Through an oven door runs a spindle that a lever slides by 6 mm and turns by 90°, so that a cross pin at its inner end hooks behind a keeper; 1,000 a year, in laboratory air. Inward from the lever's pivot, with the latch shut, it meets the lever's cheeks, 14 mm apart and 13.3 mm at their front, on a level 5 mm pin; a sleeve of 10 mm bore from 21 to 50 mm; an upright 4 mm stop pin at 41.5 mm; an 11 mm hole in the door's liner at 52 mm; a return spring whose retaining clip bears at 71 mm; and the keeper's back face at 86 mm, where the upright hook pin is 5 mm thick and 22 mm long. Pressing the shut lever pulls with up to 970 N between pivot and stop pin, and 80 N may push sideways on the lifted lever, 120 mm outside the sleeve.

A hook 22 mm wide cannot pass a 10 mm bore. I therefore make the spindle plain, 9.9 mm across, so that it slides in from the front, and the stop and hook pins are pressed in afterwards.

It is turned from stainless 303, 103 mm long. The 18 mm head has two flats milled 13 mm apart, which leave at least 0.15 mm to each of the lever's cheeks and carry the turn.

The three pin holes are only drilled, because grooved pins grip in them. The hook's hole lies 88.6 mm from the pivot, which puts the pin 0.1 mm behind the keeper when shut. The spring's clip sits in a groove 8 mm across at 71 mm.

Sideways force on the lifted lever is the hardest case: 80 × 120 / 95 = 101 MPa where the spindle enters the sleeve. At the stop pin's hole about 38 mm² remains, and 970 / 38 = 26 MPa.

The part in CadQuery (millimetres):

```python
"""Latch spindle."""

import cadquery as cq

FRAME_Y = 62
SEAT_T = 3
CAM_SHUT = 21
PIVOT_Y = -SEAT_T - CAM_SHUT
HEAD_FLATS, PIN_D, STOP_D = 13, 5, 4
STOP_Z, CIRCLIP_Z, HOOK_Z = -41.5, -71, PIVOT_Y - FRAME_Y - PIN_D / 2 - 0.1  # along the spindle
# outline of (diameter, z), revolved about z
SPINDLE = [(8, -96), (9.9, -95), (9.9, CIRCLIP_Z - 1.05), (8, CIRCLIP_Z - 1.05), (8, CIRCLIP_Z), (9.9, CIRCLIP_Z),
           (9.9, -5.5), (18, -5.5), (18, 5.5), (15, 7)]

result = (
    cq.Workplane("XZ")
    .polyline([(0, SPINDLE[0][1]), *[(d / 2, z) for d, z in SPINDLE], (0, SPINDLE[-1][1])])
    .close()
    .revolve(360, (0, 0, 0), (0, 1, 0))
    .intersect(cq.Workplane("XY").box(HEAD_FLATS, 20, 200))
    .cut(cq.Workplane("YZ").circle(PIN_D / 2).extrude(10, both=True))
)
for z, d in ((STOP_Z, STOP_D), (HOOK_Z, PIN_D)):
    result = result.cut(cq.Workplane("XZ", origin=(0, 0, z)).circle(d / 2).extrude(10, both=True))
```
